- An outdoor robot has a plastic body shell round a steel frame. This piece ties the shell's side wall to the frame, at four places.
- Datum: the centre of an M5 thread in the top face of a frame tube. The tube is 30 mm square and points at the wall; it ends 13 mm past the thread.
- Wall: 3 mm ABS. Its inner face is 67.4 mm from the datum at the height of the tube's top, and leans outward by 1 degree going up. It must not be pierced.
- The wall's upper edge is 90 mm above the tube's top; stay below it.
- The shell is lowered over the frame with this piece already on it, and the screw goes in from above. Shell and frame may be half a millimetre out.
- Load: 100 N in any direction at the wall.
- 240 a year.

The wall may not be drilled, so the bracket is bonded to it and screwed to the tube. An angle does both. It is laser-cut from 3 mm aluminium 5052 and bent once, to an angle of 91 degrees, so that its upright lies flat on the leaning wall.

The upright is 60 mm high and 50 wide, which gives the glue roughly 50 x 53 mm above the bend and stays 30 mm below the shell's edge.

The foot rests on the tube and reaches 12 mm past the screw. Its hole is 6.6 mm for an M5, so the shell can shift by 0.8 mm before the screw is tightened.

The worst load is upward, because then only the screw, 67 mm from the wall, holds the foot down. Across its hole that gives 100 x 67 / (43.4 x 3² / 6) = 103 MPa; 5052-H32 bears about 190 before it yields.

CAD program (FreeCAD, mm):

```python
"""Body bracket. The brief's datum, the thread's centre, is at (0, 300, 360); x runs along the wall, y toward it, z up."""

import math
import FreeCAD as App
import Part
from FreeCAD import Vector


def tan(angle):
    return math.tan(math.radians(angle))


WALL = 3
HALF_W = 372
SEAM_Z = 450
BODY_DRAFT = 1
TUBE = 30
STAY_Z = 345
TRAY_T = 3


def holes(shape, d, z0, z1, at=((0, 0),)):
    """Feature: holes from z0 to z1 at points of a plane."""
    for x, y in at:
        shape = shape.cut(Part.makeCylinder(d / 2, z1 - z0, Vector(x, y, z0)))
    return shape


def folded(path, t, r, x, width):
    """Bent sheet from x, t thick to the left of the path, with inside radius r.

    The path runs level along y, then bends up.
    """
    start, bend, end = [Vector(x, *p) for p in path]
    way = (end - bend).normalize()
    left = Vector(0, -way.z, way.y) * t
    inner = bend + Vector(0, -t * way.z / (1 + way.y), t)
    corners = [start, bend, end, end + left, inner, start + Vector(0, 0, t)]
    sheet = Part.Face(Part.makePolygon(corners + corners[:1])).extrude(Vector(width, 0, 0))
    for corner, radius in ((inner, r), (bend, r + t)):
        middle = corner + Vector(width / 2, 0, 0)
        edges = [e for e in sheet.Edges if (e.CenterOfMass - middle).Length < 1e-3]
        sheet = sheet.makeFillet(radius, edges)
    return sheet


def body_inset(z):
    return (SEAM_Z - z) * tan(BODY_DRAFT)


STAY_SCREW_Y = 300
screw = STAY_SCREW_Y
wall = HALF_W
z = STAY_Z + TUBE / 2
width = 50

path = [(screw - 12, z), *[(wall - WALL - body_inset(h), h) for h in (z, z + 60)]]
part = folded(path, TRAY_T, 4, -width / 2, width)
part = holes(part, 6.6, z, z + TRAY_T, [(0, screw)])

result = part
Part.show(result)
```
